Inside a battery-driven serving robot, a row of electrical units sits on a standard 35 x 7.5 mm top-hat rail with lips 1 mm thick, and this one, when the stop circuit drops its 24 V coil, cuts the motors' supply of up to 13 A. It has 18 mm of the rail between two other units, and shares their case outline: 90 mm along the leads and 44 mm above the rail's top, with a front 45 mm wide that rises to 62 mm. Leads arrive from both ends at 18 mm above the rail, two side by side, and a technician tightens them from above and must be able to fit the unit without taking its neighbours off; 200 are needed a year.

This is a bought unit, so what matters is its outer case, moulded in PA6, which insulates and is tough enough to snap. The case is 17.8 mm wide, so a row of such units does not add up to more than the rail's divisions.

Its foot reaches 5 mm below the rail's top. On each side a small hook catches 0.6 mm under the 1 mm lip, with a sloped entry below it. A 1.4 mm slot behind each hook leaves it room to spring aside, and a 1 mm slot in front frees it from the case; both reach 11 mm above the rail's top. Without the front slot the hook would be one with the solid case from the rail's top upward, so only 1.6 mm would be free down to the catch, and springing 0.6 mm would strain it by about 50% (1.5 x 1.5 x 0.6 / 1.6²), where PA6 bears some 4%. With it, 12.6 mm is free, and the strain is about 0.9% (1.5 x 1.5 x 0.6 / 12.6²). As the unit is bought, its moulding is not ours to recut: the contactor that is ordered must have its maker's own sprung latch for this rail, as such units commonly do, so that it clips on from above between its neighbours, and the model's hooks stand for that latch.

At each end two square entries, 6 mm wide and 9 mm apart, take the leads at 18 mm. Round 6 mm openings on the 44 mm shoulders lead the screwdriver to the terminals. The middle rises to 62 mm as the common front.

The model, in CadQuery:

```python
"""Contactor. A case that clips over the rail, with a row of screw terminals at each end."""

import cadquery as cq

RAIL_W = 35
RAIL_GEAR = {"Fuse holder": 18, "Breaker": 18, "Terminal block": 27, "Charge diode": 9, "Control fuse": 9, "Charge fuse": 9, "Contactor": 18, "Converter 12V": 54, "Converter 5V": 18, "Battery guard": 18}  # widths, from the left
GEAR_L, GEAR_H, GEAR_NOSE, GEAR_PITCH, GEAR_ENTRY_Z = 90, 44, (45, 62), 9, 18  # DIN 43880 cases
name = "Contactor"

width = RAIL_GEAR[name]
gear = (
    cq.Workplane("XY", origin=(0, 0, -5))
    .box(width - 0.2, GEAR_L, GEAR_H + 5, centered=(True, True, False))
    .union(cq.Workplane("XY").box(width - 0.2, *GEAR_NOSE, centered=(True, True, False)))
)

# two latches catch under the rail's lips; slots before and behind let them spring
lip = RAIL_W / 2
half = [(lip + 0.4, -5), (lip - 0.6, -1.6), (lip - 0.6, -1), (lip, -1), (lip, 11), (lip - 1, 11), (lip - 1, 0)]
rail = (
    cq.Workplane("YZ")
    .polyline(half + [(-y, z) for y, z in reversed(half)])
    .close()
    .extrude(width, both=True)
)
slots = (
    cq.Workplane("YZ")
    .pushPoints([(-lip - 2.2, 3), (lip + 2.2, 3)])
    .rect(1.4, 16)
    .extrude(width, both=True)
)
gear = gear.cut(rail).cut(slots)

entries = (
    cq.Workplane("XY", origin=(0, 0, GEAR_ENTRY_Z))
    .rarray(GEAR_PITCH, GEAR_L, width // GEAR_PITCH, 2)
    .rect(6, 4)
    .extrude(3, both=True)
)
screws = (
    cq.Workplane("XY", origin=(0, 0, GEAR_H))
    .rarray(GEAR_PITCH, GEAR_L - 20, width // GEAR_PITCH, 2)
    .circle(3)
    .extrude(2, both=True)
)
result = gear.cut(entries).cut(screws)
```
